Between the motor stage and the wheel axle of a toy gearbox sits one compound gear on a fixed pin. Heights z are from the face of the post that holds one end of the pin.

- Pin: 2 mm steel, fixed. A second post faces the first at z = 6.6.
- Driver: 11 teeth, module 0.4, 20°, shift +0.4, at z = -1.5 to 2.7.
- Driven wheel: 45 teeth, module 0.4, shift -0.4, at z = 4.0 to 6.0, with 0.15 mm of end play each way.
- Driver and driven wheel share an axis 11.2 mm from the pin.
- Reduction of about 4 in each mesh.
- Up to 1.8 mN m at stall, 580 rpm running free, little or no grease.
- 200,000 needed a year.

The centre distance and the 11-tooth driver settle the wheel: 2 × 11.2 / 0.4 - 11 = 45 teeth. An 11-tooth pinion on the same body drives the next wheel at the same ratio. At stall the pinion's teeth carry 1.8 / 2.2 = 0.8 N, which is little for acetal, so I choose the material for dry running on the pin.

The wheel is 2 mm wide and the whole gear 6.2 mm long, which leaves 0.2 mm at each post. The pinion fills all the length beyond the wheel, so end play never takes the driven wheel off its teeth. The bore is 2.08 mm, for 0.08 mm of play.

A shallow dish thins the wheel's web to 1.3 mm, so that it cools more evenly and the rim stays round. The back is flat, and all teeth draw from one side of the mould.

The model, in FreeCAD:

```python
"""Green gear. z = 0 is the wheel's flat back, which stands 0.2 above the first post's face."""

import math
import FreeCAD as App
import Part
from FreeCAD import Vector

LEAD = 0.2  # chamfer at a hole's mouth
WALL = 1.3
MODULE = 0.4
PRESSURE = 20
BACKLASH = 0.1
PINION_TEETH, WHEEL_TEETH = 11, 45
SHIFT = 0.4
PINION_TOOTH = (0.95, 1.4)
WHEEL_TOOTH = (1.1, 1.25)
GEAR_PLAY = 0.08
IDLER_D = 2
GEAR_WIDTH = 2
GREEN_X = 6.2  # length of the whole gear


def polar(r, angle):
    return Vector(r * math.cos(math.radians(angle)), r * math.sin(math.radians(angle)), 0)


def pin_hole(z0, z1, d):
    """A hole from its mouth at z0 to z1, with a lead-in at each open end."""
    r = d / 2
    lower = Part.makeCone(r + LEAD, r, LEAD, Vector(0, 0, z0))
    bore = Part.makeCylinder(r, z1 - z0 - 2 * LEAD, Vector(0, 0, z0 + LEAD))
    upper = Part.makeCone(r, r + LEAD, LEAD, Vector(0, 0, z1 - LEAD))
    return bore.multiFuse([lower, upper]).removeSplitter()


def flank(teeth, shift, r):
    """Half the angle that an involute tooth takes at radius r, in degrees. The wheels' teeth give the backlash."""
    alpha, pitch = math.radians(PRESSURE), MODULE * teeth / 2
    there = math.acos(min(pitch * math.cos(alpha) / r, 1))
    thick = MODULE * (math.pi / 2 + 2 * shift * math.tan(alpha)) - (BACKLASH if shift < 0 else 0)
    return math.degrees(thick / 2 / pitch + math.tan(alpha) - alpha - math.tan(there) + there)


def gear(teeth, shift, addendum, dedendum):
    """Involute outline with a tooth on +x."""
    pitch = MODULE * teeth / 2
    root, tip = pitch + MODULE * (shift - dedendum), pitch + MODULE * (shift + addendum)
    step, edges = 360 / teeth, []
    for k in range(teeth):
        rise, fall = ([polar(r, k * step + way * flank(teeth, shift, r)) for r in (root, (root + tip) / 2, tip)] for way in (-1, 1))
        onward = polar(root, (k + 1) * step - flank(teeth, shift, root))
        edges += [
            Part.Arc(*rise).toShape(),
            Part.LineSegment(rise[2], fall[2]).toShape(),
            Part.Arc(*fall[::-1]).toShape(),
            Part.LineSegment(fall[0], onward).toShape(),
        ]
    return Part.Face(Part.Wire(edges))


def gear_wheel():
    """A wheel on z = 0, dished from above to an even web."""
    wheel = gear(WHEEL_TEETH, -SHIFT, *WHEEL_TOOTH).extrude(Vector(0, 0, GEAR_WIDTH))
    dish = Part.makeCylinder(7, GEAR_WIDTH, Vector(0, 0, WALL))
    hub = Part.makeCylinder(3.2, GEAR_WIDTH, Vector(0, 0, WALL))
    return wheel.cut(dish.cut(hub))


pinion = gear(PINION_TEETH, SHIFT, *PINION_TOOTH).extrude(Vector(0, 0, GREEN_X - GEAR_WIDTH))
pinion.translate(Vector(0, 0, GEAR_WIDTH))

green = gear_wheel().fuse(pinion).removeSplitter()
green = green.cut(pin_hole(0, GREEN_X, IDLER_D + GEAR_PLAY))

result = green
Part.show(result)
```
